- Lies on top of a lift rotor's carbon hub, under the heads of the four screws that hold the rotor to its motor.
- Datum: rotor axis and the hub's flat top.
- Hub: flat over 33 mm diameter.
- Screws: M3 button heads, 5.7 mm wide, on a 23 mm circle; about 1 kN of preload each.
- A cap's centre post, 9.6 mm in diameter, passes down the axis to the motor shaft.
- Rotor: 120 N of lift and 3.9 N m at 4200 rpm, outdoors.
- Four rotors per aircraft, 600 plates a year.

Screw heads directly on the carbon would load its resin hard: 1 kN on the 16 mm² under a button head is about 60 MPa. Through 2 mm of plate each preload spreads at some 30° to a circle 8 mm wide, 41 mm² without its hole, which leaves about 24 MPa. The clamping then holds, and friction carries the torque: 3.9 N m at 11.5 mm radius is 340 N, against some 600 N from 4 kN at a friction of 0.15.

It is a disc of 32 mm, just inside the hub's flat, with 2.8 mm of metal outside the screw holes. The 10 mm bore lets the cap's post through. At 2 mm thick, 7075-T6 stays flat under the heads.

All edges are plain profiles, so a laser cuts it complete and tumbling takes off the burr. Anodising separates it from the carbon, which would corrode it in the wet.

The part in CadQuery (millimetres):

```python
"""Rotor plate."""

import cadquery as cq

M3_CLEAR = 3.4
HUB_PCD = 23
ROTOR_HUB_D = 34
ROTOR_PILOT = 10
ROTOR_PLATE = 2

result = (
    cq.Workplane("XY")
    .circle(ROTOR_HUB_D / 2 - 1)
    .circle(ROTOR_PILOT / 2)
    .polarArray(HUB_PCD / 2, 45, 360, 4)
    .circle(M3_CLEAR / 2)
    .extrude(ROTOR_PLATE)
)
```
